- Upper shell of a walking toy's foot. It covers two rollers and carries the ankle.
- Datum: the foot's middle on the table; front −y.
- An ankle box, 11.3 mm wide, stands on top at z = 15 from y = −12.2 to 16.1, with its middle at x = 1.9. Four tabs, 2.2 x 0.4 mm, come down at x = ±1.8, y = −12.0 and 15.9, and are folded inside.
- Roller carrier inside: 19 mm wide over its axle ends. Its flat top bears on the roof's underside at z = 14.7, y −8.8 to 12.7.
- Rollers: 11 mm in diameter, axes at y = −17 and 13, z = 5.5.
- A separate sole closes the foot from z = 1.2. Its rim is rolled over the shell's lower edge and must hold there.
- The other foot's middle passes 30.4 mm away.
- Load: 1.7 N. Old tin-toy look, painted white. 50 a year; simple tools only.

A seamless rounded shell in tin-toy style is a drawn part. DC01 draws well, and 0.3 mm puts the roof's underside at the 14.7 mm that the carrier needs. A laser-cut blank goes over one punch, whose step also trims the edge, so no second trimming tool is needed.

The shell is 20.8 mm wide, which leaves 20.2 mm inside for the carrier's 19 mm. It is 57 mm long. Toe and heel have radii of 13 and 11 mm and lean in by 10°. That still leaves the roof flat from about y = −15 to 17, enough for the ankle. The upper edges have a radius of 1.8 mm.

At the bottom the metal is trimmed within the die's radius, which leaves a flare 0.45 mm wide. The sole's rim closes over it and can't slip off downward.

Four slots, 2.5 x 0.7 mm, are pierced after drawing, so the draw doesn't stretch them.

CAD program (FreeCAD, mm):

```python
"""Left foot. It is trimmed within the die's radius, which leaves a flare for the sole's bead to close over."""

import math
import FreeCAD as App
import Part
from FreeCAD import Vector

TIN = 0.4
ANKLE_FRONT = -4.3
ANKLE_REAR = 24
ANKLE_TAB_X = 1.8
ANKLE_TAB_W = 2.2
SLOT_PLAY = 0.3
FOOT_Y = 7.9
FOOT_W = 20.8
FOOT_L = 57
FOOT_TOP = 15
TOE_R = 13
HEEL_R = 11
FOOT_EDGE_R = 1.8
FOOT_SLOPE, FOOT_T, FOOT_BOTTOM = 10, 0.3, 2.9  # the foot has its length at this height, where its flare begins
SOLE_Z = 1.2
FLARE_R = 1.2
FLARE_OUT = 0.45
FLARE_Z = 1.8
TAB_SLOTS = [(s * ANKLE_TAB_X, y - FOOT_Y) for s in (1, -1) for y in (ANKLE_FRONT + TIN / 2, ANKLE_REAR - TIN / 2)]
TAB_SLOT = (ANKLE_TAB_W + SLOT_PLAY, TIN + SLOT_PLAY)


def rounded_box(width, length, radius, height, centre):
    """A box with rounded upright edges, centred in X and Y on the middle of its base."""
    box = Part.makeBox(width, length, height, centre - Vector(width / 2, length / 2, 0))
    return box.makeFillet(radius, [e for e in box.Edges if e.BoundBox.ZLength > height / 2])


def foot_form(inset, bottom):
    slope = math.radians(FOOT_SLOPE)
    top = FOOT_TOP - inset
    half_w = FOOT_W / 2 - inset
    y_bottom = FOOT_L / 2 - inset / math.cos(slope) + (FOOT_BOTTOM - bottom) * math.tan(slope)
    y_top = y_bottom - (top - bottom) * math.tan(slope)
    profile = Part.makePolygon([
        Vector(-half_w, -y_bottom, bottom),
        Vector(-half_w, y_bottom, bottom),
        Vector(-half_w, y_top, top),
        Vector(-half_w, -y_top, top),
        Vector(-half_w, -y_bottom, bottom),
    ])
    form = Part.Face(profile).extrude(Vector(2 * half_w, 0, 0))
    for y, radius in ((-y_top, TOE_R - inset), (y_top, HEEL_R - inset)):
        corner = Vector(0, y, top)
        form = form.makeFillet(radius, [e for e in form.Edges if e.CenterOfMass.distanceToPoint(corner) < 0.001])
    sides = [e for e in form.Edges
             if abs(abs(e.CenterOfMass.x) - half_w) < 0.001 and e.CenterOfMass.z > bottom + 0.01]
    return form.makeFillet(FOOT_EDGE_R - inset, sides)


def foot_plan(out):
    """The foot's outline, grown by so much."""
    return FOOT_W + 2 * out, FOOT_L + 2 * out, FOOT_EDGE_R + out


def flanged_foot(inset):
    """The outside or the inside of the foot as it is drawn, on its flange."""
    level = FLARE_Z - inset
    form = foot_form(inset, level - 0.5)
    flange = Part.makeBox(3 * FOOT_W, 2 * FOOT_L, 1, Vector(-1.5 * FOOT_W, -FOOT_L, level - 1))
    foot = form.fuse(flange).removeSplitter()
    flare = [e for e in foot.Edges
             if abs(e.CenterOfMass.z - level) < 0.001
             and abs(e.CenterOfMass.x) < FOOT_W
             and abs(e.CenterOfMass.y) < 0.75 * FOOT_L]
    return foot.makeFillet(FLARE_R + inset, flare)


outer, inner = flanged_foot(0), flanged_foot(FOOT_T)
foot = outer.cut(inner)
foot = foot.common(rounded_box(*foot_plan(FLARE_OUT), FOOT_TOP, Vector(0, 0, SOLE_Z)))
slots = [rounded_box(*TAB_SLOT, 0.15, 1, Vector(x, y, FOOT_TOP - 1)) for x, y in TAB_SLOTS]
foot = foot.cut(slots)

result = foot.removeSplitter()
Part.show(result)
```
